Crews fit and remove the two spring legs of a water-landing drone by hand, so each leg needs a holder under the hull's flat floor, a 2 mm nylon wall that bends, swells up to 1.3% and must not be pierced. From a datum on the floor at the leg's centre, the leg's top is a flat bar 40 mm fore and aft and 4.5 thick, straight for at least 66 mm to each side, with a central lug 53 mm long and 10 wide that hangs 10 below the floor; the bar slides in from the hull's end, and other equipment begins 59 mm behind the datum. In a hard landing the bar bows and pulls down with about 110 N on each side, the ground is 52 mm below the floor, everything gets wet, and the yearly need is 200.

With no screws allowed through the floor, the holder is bonded, and peel at the bond's edge is the danger. The adhesive is an elastic polyurethane on flamed and primed nylon, since a swell of 1.3% shifts the floor by up to 0.8 mm at each end of the pad and would break a hard glue. The pad is 130 x 31 mm and lies behind the bar. Two jaws reach forward under the bar, 38 to 65 mm from the centre, with 0.2 mm play. Each hangs on a rounded neck, 18 x 16 mm, set 7.5 mm or more inside the pad's edges. Outside the necks the pad tapers from 2.5 to 1 mm, so its lip bends with the floor and eases the peel. It doesn't end it: the bar's middle lies 36 mm ahead of the pad's, so 110 N on a jaw pries at its half of the pad with 3.9 Nm and pulls hardest toward the front edge.

A step on each jaw stops the bar. Two sprung catches, 8 mm wide with 1.3 mm barbs and thumb tabs, snap up in front of it. They also straddle the lug and so centre the leg.

Sintered nylon gives springy catches, undercuts and the pockets under the jaws without a mould. A drop test must confirm the bond.

The part in CadQuery (millimetres):

```python
"""Leg mount. The arch slides in from -y between the hull and two jaws; two catches with thumb tabs keep it.
On landing the arch bows and pulls on the jaws. Their necks stand well inside the pad, whose lip bends with the floor, to ease the peel at the bond's edge."""

import cadquery as cq

LEG_BAR_T = 4.5
LEG_W = 40
LEG_LUG_H = 10
LEG_JAW_X, LEG_JAW_H, LEG_CATCH_X, LEG_CATCH_W = (38, 65), 11.5, 31, 8
LEG_PLAY, LEG_BARB = 0.2, 1.3
LEG_PAD_T, LEG_LIP = 2.5, (7.5, 6, 1)  # the mount's bonded pad runs out past the jaws' necks in a lip: its width, taper and edge
LEG_NECK, LEG_NECK_BLEND = (18, 16, 6), 1.4  # width, depth and corner of the neck on which a jaw hangs
LEG_STOP, LEG_JAW_POCKET = (3, 1.5), (21, 40, 4)
SIDES = (1, -1)

back, under = LEG_W / 2 + LEG_PLAY, -LEG_BAR_T - LEG_PLAY
rib, leaf, lead_in, ledge = 3.5, 2.6, 6, 16
(lip, taper, lip_t), (neck_w, neck, corner) = LEG_LIP, LEG_NECK
root, jaw_x, jaw_w = back + lip, sum(LEG_JAW_X) / 2, LEG_JAW_X[1] - LEG_JAW_X[0]


def pad_profile(plane, origin, half):
    """The pad's section, tapered to a thin edge at both ends."""
    return cq.Workplane(plane, origin=origin).polyline([
        (-half, 0), (half, 0), (half, -lip_t), (half - taper, -LEG_PAD_T), (taper - half, -LEG_PAD_T), (-half, -lip_t),
    ]).close()


pad_y = root + neck / 2
mount = pad_profile("XZ", (0, pad_y, 0), LEG_JAW_X[1]).extrude(neck / 2 + lip, both=True).intersect(
    pad_profile("YZ", (0, pad_y, 0), neck / 2 + lip).extrude(LEG_JAW_X[1], both=True)
)

necks = (
    cq.Workplane("XY", origin=(0, pad_y, under))
    .pushPoints([(s * (LEG_JAW_X[0] + neck_w / 2), 0) for s in SIDES])
    .rect(neck_w, neck)
    .extrude(-under - LEG_PAD_T)
    .edges("|Z")
    .fillet(corner)
)
neck_end = LEG_JAW_X[0] + neck_w + 0.1
mount = (
    mount.union(necks)
    .edges(cq.selectors.BoxSelector(
        (-neck_end, root - 0.1, -LEG_PAD_T - 0.1),
        (neck_end, root + neck + 0.1, -LEG_PAD_T + 0.1),
    ))
    .fillet(LEG_NECK_BLEND)
)
mount = mount.union(
    cq.Workplane("XY", origin=(0, root + rib / 2, 0)).rect(2 * jaw_x, rib).extrude(-LEG_LUG_H)
)

for s in SIDES:
    jaw = (
        cq.Workplane("YZ", origin=(s * jaw_x, 0, 0))
        .polyline([
            (-back, -LEG_JAW_H), (root + rib, -LEG_JAW_H), (root + neck, under - 1),
            (root + neck, under), (1 - back, under), (-back, under - 1),
        ])
        .close()
        .extrude(jaw_w / 2, both=True)
    )
    stop = (  # the arch's stop
        cq.Workplane("XY", origin=(s * jaw_x, back + LEG_STOP[0] / 2, under))
        .rect(jaw_w, LEG_STOP[0])
        .extrude(LEG_STOP[1])
    )
    catch_root = (  # the catch's root
        cq.Workplane("XY", origin=(s * (LEG_CATCH_X + 2), back + lip / 2, -LEG_LUG_H))
        .rect(LEG_CATCH_W + 4, lip)
        .extrude(LEG_LUG_H + under)
    )
    pocket = (
        cq.Workplane("XY", origin=(s * jaw_x, lip / 2, -LEG_JAW_H))
        .rect(*LEG_JAW_POCKET[:2])
        .extrude(LEG_JAW_POCKET[2])
        .edges("|Z")
        .fillet(3)
    )
    catch = (
        cq.Workplane("YZ", origin=(s * LEG_CATCH_X, 0, 0))
        .polyline([
            (-back - lead_in, under - leaf), (back, under - leaf), (back, under), (-back, under),
            (-back, under + LEG_BARB), (-back - 1.5, under + LEG_BARB), (-back - lead_in, under - 0.6),
        ])
        .close()
        .extrude(LEG_CATCH_W / 2, both=True)
    )
    tab = (
        cq.Workplane("XZ", origin=(s * LEG_CATCH_X, -back - lead_in, under - leaf))
        .polyline([
            (LEG_CATCH_W / 2, 0), (-LEG_CATCH_W / 2, 0), (-LEG_CATCH_W / 2, -3),
            (-0.6, -8), (0.6, -8), (LEG_CATCH_W / 2, -3),
        ])
        .close()
        .extrude(-rib)
    )
    thumb_stop = (  # ends the catch's travel under a thumb
        cq.Workplane("XY", origin=(s * (LEG_CATCH_X + 2), ledge / 2 - back, -LEG_JAW_H))
        .rect(LEG_CATCH_W + 4, ledge)
        .extrude(LEG_JAW_H + under - leaf - LEG_BARB - 0.5)
    )
    mount = (
        mount.union(jaw).union(stop).union(catch_root)
        .cut(pocket)
        .union(catch).union(tab).union(thumb_stop)
    )

result = mount
```
